Inside an aluminium housing a steering rack, Ø31.75 and hard anodised, slides 47 mm left and 38 right. It needs a bearing. Datum: the rack's axis, at the stop pin, steering straight.

The housing's bore is Ø36, open at −59 and closed by a Ø33 lip at +46. The rack's round body reaches from −52 to +65. A gear, Ø21.9 and 20 wide, reaches in from above; its axis is at −6.3, 23.6 high. The Ø6 stop pin comes through from the front at 0. At full right travel the rack's pivot nut stands at −62, 10 across flats, its top 17.5 above the axis.

Fully left, the rack's end is pushed sideways with 225 N at −147. Expect dust, grease and −10 to 40 °C. The liner must keep its place at any temperature. Twenty a year.

Fully left, the rack's tail has drawn in to +18. A short bush at the right-hand end would have lost it, so the bearing is one piece, 102 mm long, and 74 mm of rack is still guided. Acetal with PTFE keeps friction low in dust. It is turned from tube, then milled.

The outside is 36.08, a press fit, and the wall is 2 mm. Pressing closes the 32 mm bore by about 0.09, leaving 0.16 mm of play.

The left end sits at −56, because the pivot nut comes in as far as −57 and stands higher than the bore.

A 24 mm window lets the gear through. On the front a Ø7 hole passes the stop pin. The fit slackens by about 0.003 mm a degree and is gone some 25° below the workshop's temperature; from there on the pin holds the liner. A notch in the left end takes the key of the pressing mandrel, so that window and hole line up.

The part in build123d (millimetres):

```python
"""Liner. One long bush for the rack, with a window for the idler"""

import math
from build123d import *

LEAD = 0.4  # lead-in chamfer
RACK_D = 32
MODULE = 1.75
PRESSURE_ANGLE = 20
PINION_TEETH = 16
PINION_SHIFT = 0
IDLER_TEETH = 10
IDLER_SHIFT = 0.35
BLOCK_LEFT = -59
BLOCK_RIGHT = 48
SERVO_AT = (3, 45)
LINER_OD, LINER_GRIP, LINER_SET_BACK = 36, 0.08, 3  # set back for the pivot's nut
LIP_W = 2
LINER_HOLE = 7  # the stop pin keeps the liner in place by it when cold slackens the press fit
LINER_NOTCH_W, LINER_NOTCH_L = 6, 3  # the key of the press's mandrel clocks the liner by it
IDLER_ROOM_D = 24
LINER_LEFT, LINER_RIGHT = BLOCK_LEFT + LINER_SET_BACK, BLOCK_RIGHT - LIP_W
ALPHA = math.radians(PRESSURE_ANGLE)


def involute(angle):
    return math.tan(angle) - angle


def centre_distance(teeth, shift):
    """Of two shifted gears, from the sums of their teeth and of their shifts."""
    wanted, angle = involute(ALPHA) + 2 * shift * math.tan(ALPHA) / teeth, ALPHA
    for _ in range(8):
        angle -= (involute(angle) - wanted) / math.tan(angle) ** 2
    return MODULE * teeth / 2 * math.cos(ALPHA) / math.cos(angle)


PITCH_LINE = RACK_D / 2 - MODULE
CENTRES = centre_distance(PINION_TEETH + IDLER_TEETH, PINION_SHIFT + IDLER_SHIFT)
IDLER_Z = PITCH_LINE + MODULE * (IDLER_TEETH / 2 + IDLER_SHIFT)
IDLER_X = SERVO_AT[0] - math.sqrt(CENTRES**2 - (SERVO_AT[1] - IDLER_Z) ** 2)
DOWN = (Align.CENTER, Align.CENTER, Align.MAX)


def bore(d, depth, lead=LEAD):
    Cylinder(d / 2, depth, align=DOWN, mode=Mode.SUBTRACT)
    if lead:
        Cone(d / 2, d / 2 + lead, lead, align=DOWN, mode=Mode.SUBTRACT)


with BuildPart() as liner:
    with BuildSketch(Plane.YZ.offset(LINER_LEFT)):
        Circle((LINER_OD + LINER_GRIP) / 2)
        Circle(RACK_D / 2, mode=Mode.SUBTRACT)
    extrude(amount=LINER_RIGHT - LINER_LEFT)
    chamfer(liner.edges().filter_by(GeomType.CIRCLE), LEAD)
    with Locations((IDLER_X, 0, IDLER_Z)):
        Box(IDLER_ROOM_D, 2 * LINER_OD, IDLER_ROOM_D, mode=Mode.SUBTRACT)
    with BuildSketch():
        with Locations((LINER_LEFT - LINER_NOTCH_W / 2, 0)):
            SlotOverall(2 * LINER_NOTCH_L + LINER_NOTCH_W, LINER_NOTCH_W)
    extrude(amount=LINER_OD, mode=Mode.SUBTRACT)
    with Locations(Location((0, LINER_OD, 0), (-90, 0, 0))):
        bore(LINER_HOLE, LINER_OD, 0)

result = liner.part
```
